- Roofs one side of the nose of a container vehicle and keeps rain and spray off the wiring below.
- Datum: the corner between the girder's outer web and the bulkhead's front face; x outward, y toward the vehicle's end.
- Along x = 0 it meets the web, along y = 0 the bulkhead. A rail's top supports it from x = 795 to 895.
- The end wall's back face closes the front: y = 1,949 at the web, falling by 0.306 mm per mm of x.
- A warning horn of 2.5 kg stands on it, held by two M8 bolts 90 apart in x about (230, 1,727).
- Two 7 mm leads with their plugs come down at (225, 1,587).
- A fitter stands on it: 1 kN. A 40 mm square bumper post hangs at (305, 1,647).
- Both sides of the vehicle should take the same piece. 160 a year.

All four edges end at steel that is already there, so a flat plate welded round its rim does the job without folds. I laser cut it from 5 mm S355, like the skins around it.

The outer edge stops at 885, 10 mm short of the rail's outside, so that the fillet weld has a ledge to lie on. The front edge is cut to the end wall's sweep: the plate is 1,949 long at the web and 1,679 at the rail.

The horn gets two 9 mm holes. The leads get one 50 mm hole, wide enough for a plug to pass and for a rubber grommet to guard the edge. Since the plate is flat and its holes go straight through, it is turned over for the other side of the vehicle. The side without a horn has the two small holes as well, and they would let in a little rain, so a 9 mm plastic plug closes each. The hole for the leads would let in far more: a plain grommet with a 44 mm bore leaves about 1,440 mm² open round two 7 mm leads, against 127 mm² for the two small holes. So its grommet is a split one with a 7 mm bore for each lead, closed round both and pressed in once their plugs are through. The grommet and the plastic plugs are bought, and go in after painting.

The part in build123d (millimetres):

```python
"""Wing deck."""

import math
from functools import cache
from build123d import *

def sin(degrees):
    return math.sin(math.radians(degrees))


def cos(degrees):
    return math.cos(math.radians(degrees))


def tan(degrees):
    return math.tan(math.radians(degrees))


SKIN = 5
RIB = 8
PLATE = 10
CLEAR = {3: 3.4, 6: 6.6, 8: 9, 10: 11, 12: 13.5, 14: 15.5, 16: 17.5, 20: 22, 24: 26}
GIRDER_X = 480
FLANGE_W = 320
FLANGE_LIP = 15
GIRDER_OUT = GIRDER_X + FLANGE_W / 2
WEB_OUT = GIRDER_OUT - FLANGE_LIP
WALL_Y = 7400
CREASE = 520
SWEEP = 17
SIDE_X = 1520
BULKHEAD_Y = 5400
DRUM_Y = 7080
TUBE_X = 850
TUBE_Y = 85
HORN_X = 855
HORN_Y = 7135
HORN_HOLES = 90
DECK_HOLE = 50
NOSE_Y = BULKHEAD_Y + RIB
CUT = Mode.SUBTRACT


def wall_back(x):
    return min(WALL_Y - PLATE, WALL_Y - (abs(x) - CREASE) * tan(SWEEP) - PLATE / cos(SWEEP))


def outline(*corners):
    """A face through corners (u, v), rounded where a corner gives (u, v, radius)."""
    points, runs = [Vector(c[0], c[1]) for c in corners], []
    for k, (p, corner) in enumerate(zip(points, corners)):
        if len(corner) < 3:
            runs.append((p,))
            continue
        a, b = (points[k - 1] - p).normalized(), (points[(k + 1) % len(points)] - p).normalized()
        half, r = a.get_angle(b) / 2, corner[2]
        runs.append((p + a * (r / tan(half)), p + (a + b).normalized() * (r / sin(half) - r), p + b * (r / tan(half))))
    edges = []
    for run, following in zip(runs, runs[1:] + runs[:1]):
        if len(run) == 3:
            edges.append(Edge.make_three_point_arc(*run))
        if (following[0] - run[-1]).length > 1e-6:
            edges.append(Edge.make_line(run[-1], following[0]))
    return Face(Wire(edges))


def grid(across, along):
    return [(u * across / 2, v * along / 2) for u in ((-1, 1) if across else (0,)) for v in ((-1, 1) if along else (0,))]


@cache
def make_wing_deck():
    edge = SIDE_X - PLATE
    with BuildPart() as piece:
        with BuildSketch():
            add(outline((0, 0), (edge - WEB_OUT, 0), (edge - WEB_OUT, wall_back(edge) - NOSE_Y), (0, wall_back(WEB_OUT) - NOSE_Y)))
            with Locations((HORN_X - WEB_OUT, HORN_Y - NOSE_Y)), Locations(grid(HORN_HOLES, 0)):
                Circle(CLEAR[8] / 2, mode=CUT)  # horn bolts; plastic plugs on the side without a horn
            with Locations((TUBE_X - WEB_OUT, DRUM_Y - TUBE_Y - NOSE_Y)):
                Circle(DECK_HOLE / 2, mode=CUT)  # antenna and horn leads, in a split grommet that closes round them
        extrude(amount=SKIN / 2, both=True)
    return piece.part


result = make_wing_deck()
```
